Two upright side plates of a small robot car need a cross piece near the tail that holds them together. Pupils push it in by hand, without tools, and must be able to get it out again for repairs.

The side plates are 3 mm thick, with inner faces 52.6 mm apart. Each has one upright slot, 10.8 high and 3.3 wide, and the two slots face each other. Take the point midway between them as datum. The car's floor is 12.2 mm below it; above, keep within 20 mm. You may stand up to 5 mm outside each side plate.

The piece also anchors a rubber band that goes round a 10 mm pen standing about 15 mm behind it on the centre line. Indoor use, 3,000 a year.

Sheet of 3 mm fits the 3.3 mm slots, and laser cutting can form the snaps in the outline itself, so no fasteners are needed. I choose acrylic, which springs back from about 1% of strain, and size the snaps for that.

Each end has a stiff tongue between two fingers, 1.2 mm wide and 13.7 long. The barbs must bend in 0.4 mm to pass the slot: 1.5 x 1.2 x 0.4 / 11.8² = 0.5%. The slits end round, and a land 0.35 mm behind each finger stops it from being bent much further. The barbs catch with 0.3 mm of play. The finger ends stand 2.2 mm outside, where they can be pinched to release.

The body is 26 mm high, set 2.4 above the slots' middle, so it clears the floor by 1.6 mm. Two 3 x 6 mm slots, 16.4 apart, take the band on both sides of the pen. The lower edge has a 14 x 3.2 mm notch.

The part in FreeCAD (millimetres):

```python
"""Back plate, drawn lying flat: x runs across the car, y up from the slots' middle, and z through the sheet from one face."""

import FreeCAD as App
import Part
from FreeCAD import Vector

SHEET = 3
INSIDE = 26.3  # middle to a side plate's inner face
BACK_W = 26
CROSS_CORNER = 4
BAND_SLOT, BAND_X = (3, 6), 8.2
NOTCH = (14, 3.2)
BACK_TAB_DROP = 2.4  # the back plate's tabs lie below its middle
SNAP_W, SNAP_OUT, SNAP_IN = 10.5, 5.2, 8.5
FINGER, SLIT = 1.2, 1
STOP_GAP, STOP_L = 0.35, 1  # a land on the tongue backs each finger where the slot bears on it, and takes edgewise loads
BARB, BARB_LAND, BARB_TIP = 0.55, 0.4, 0.2
SNAP_PLAY = 0.3


def prism(points):
    """A closed outline through the points, extruded through the sheet."""
    corners = [Vector(x, y, 0) for x, y in points]
    return Part.Face(Part.makePolygon(corners + corners[:1])).extrude(Vector(0, 0, SHEET))


def slit(root, stop, y):
    """A slit along x, round at its root and open at its other end."""
    r = SLIT / 2
    back = -r if stop > root else r
    a, b = Vector(root, y - r, 0), Vector(stop, y - r, 0)
    c, d = Vector(stop, y + r, 0), Vector(root, y + r, 0)
    wire = Part.Wire([
        Part.makePolygon([a, b, c, d]).Edges[0],
        Part.LineSegment(b, c).toShape(),
        Part.LineSegment(c, d).toShape(),
        Part.Arc(d, Vector(root + back, y, 0), a).toShape(),
    ])
    return Part.Face(wire).extrude(Vector(0, 0, SHEET))


def cross_plate(width, middle):
    """A cross plate with a tongue and two barbed fingers at each end; the tabs lie on the x axis."""
    edge, catch, tip = SNAP_W / 2, INSIDE + SHEET + SNAP_PLAY, INSIDE + SNAP_OUT
    body = Part.makeBox(2 * INSIDE, width, SHEET, Vector(-INSIDE, middle - width / 2, 0))
    body = body.makeFillet(CROSS_CORNER, [e for e in body.Edges if e.BoundBox.ZLength > SHEET / 2])

    barb = [(catch, edge), (catch, edge + BARB), (catch + BARB_LAND, edge + BARB), (tip, edge - BARB_TIP)]
    right = barb + [(x, -y) for x, y in reversed(barb)]
    cross = body.fuse(prism(right + [(-x, -y) for x, y in right])).removeSplitter()

    slits = []
    for end in (1, -1):
        root = end * (INSIDE - SNAP_IN + SLIT / 2)
        for side in (1, -1):
            inner, outer = side * (edge - FINGER - SLIT / 2), side * (edge + SLIT / 2)
            slits.append(slit(root, end * (tip + 1), inner))
            slits.append(slit(root, end * (INSIDE + 1), outer))
    for s in slits:
        cross = cross.cut(s)

    tongue, land = edge - FINGER - SLIT, edge - FINGER - STOP_GAP
    for end in (1, -1):
        stop = prism([(STOP_L, tongue), (STOP_L / 2, land), (-STOP_L / 2, land), (-STOP_L, tongue),
                      (-STOP_L, -tongue), (-STOP_L / 2, -land), (STOP_L / 2, -land), (STOP_L, -tongue)])
        cross = cross.fuse(stop.translated(Vector(end * INSIDE, 0, 0)))
    return cross.removeSplitter()


plate = cross_plate(BACK_W, BACK_TAB_DROP)
for x in (BAND_X, -BAND_X):  # for the band that holds a pen
    corner = Vector(x - BAND_SLOT[0] / 2, BACK_TAB_DROP - BAND_SLOT[1] / 2, 0)
    plate = plate.cut(Part.makeBox(*BAND_SLOT, SHEET, corner))
plate = plate.cut(Part.makeBox(*NOTCH, SHEET, Vector(-NOTCH[0] / 2, BACK_TAB_DROP - BACK_W / 2, 0)))

result = plate.removeSplitter()
Part.show(result)
```
